Each window of the bench has two glass panes, one toward the room and one toward the work. Please design the piece that holds both panes along one side of the opening; the same piece must serve all four sides.

The opening is a steel-lined square, 378 x 378 mm and 77.6 deep, with inside corners of 1.2 mm radius. The panes are 374 square and 5 thick, centred in it, and weigh 1.7 kg each. They are bonded on tape 6 wide and 1 thick that runs along their edges. Their inner faces must be 60 mm apart, centred in the opening's depth. Keep at least 350 mm of clear view. The glass is wiped with ethanol. There are two windows to a bench, so 4,800 pieces a year.

Two panes 60 apart on 1 mm tape need seats 58 apart. A channel 58 wide gives both seats in one piece, with its open side against the lining, where its edges are welded. I laser and bend it from 1.2 mm DC01 and coat it with the wall.

The channel is 10 high, which leaves 358 mm of view. Of each flange 7.6 mm is flat. The pane starts 2 mm in from the opening's edge, so 5.6 of the tape's 6 mm lies on flat metal.

To use one part on all sides, the four follow each other round the square: one end butts on the next piece, the other runs to the lining. The length is 378 - 10 - 1.2 = 366.8 mm, and the last 1.2 clears the lining's corner radius. No mitres are needed.

The part in build123d (millimetres):

```python
"""Bead. Four of these channels follow each other round the reveal, and carry a pane on each side."""

from itertools import pairwise
from build123d import *

T, R = 1.2, 1.2  # sheet and inner bend radius
WINDOW = 378
BEAD_W = 58
BEAD_H = 10


def beside(points, d):
    """The line through the points, moved d to its left."""
    p = [Vector(q) for q in points]
    left = [(b - a).normalized().rotate(Axis.Z, 90) for a, b in pairwise(p)]
    return [q + (u + v) * d / (1 + u.dot(v)) for q, u, v in zip(p, left[:1] + left, left + left[-1:])]


def folded(points, length, plane=Plane.YZ, t=T, radii=None):
    """A sheet bent along the points, with the metal on their left."""
    with BuildPart() as sheet:
        with BuildSketch(plane):
            with BuildLine():
                FilletPolyline(beside(points, t / 2), radius=[r + t / 2 for r in radii or [t] * (len(points) - 2)])
            trace(line_width=t)
        extrude(amount=length / 2, both=True)
    return sheet.part


edge, web = -WINDOW / 2, -WINDOW / 2 + BEAD_H

result = folded([(edge, -BEAD_W / 2), (web, -BEAD_W / 2), (web, BEAD_W / 2), (edge, BEAD_W / 2)], WINDOW - BEAD_H - R, Plane.YZ.offset((BEAD_H - R) / 2))
```
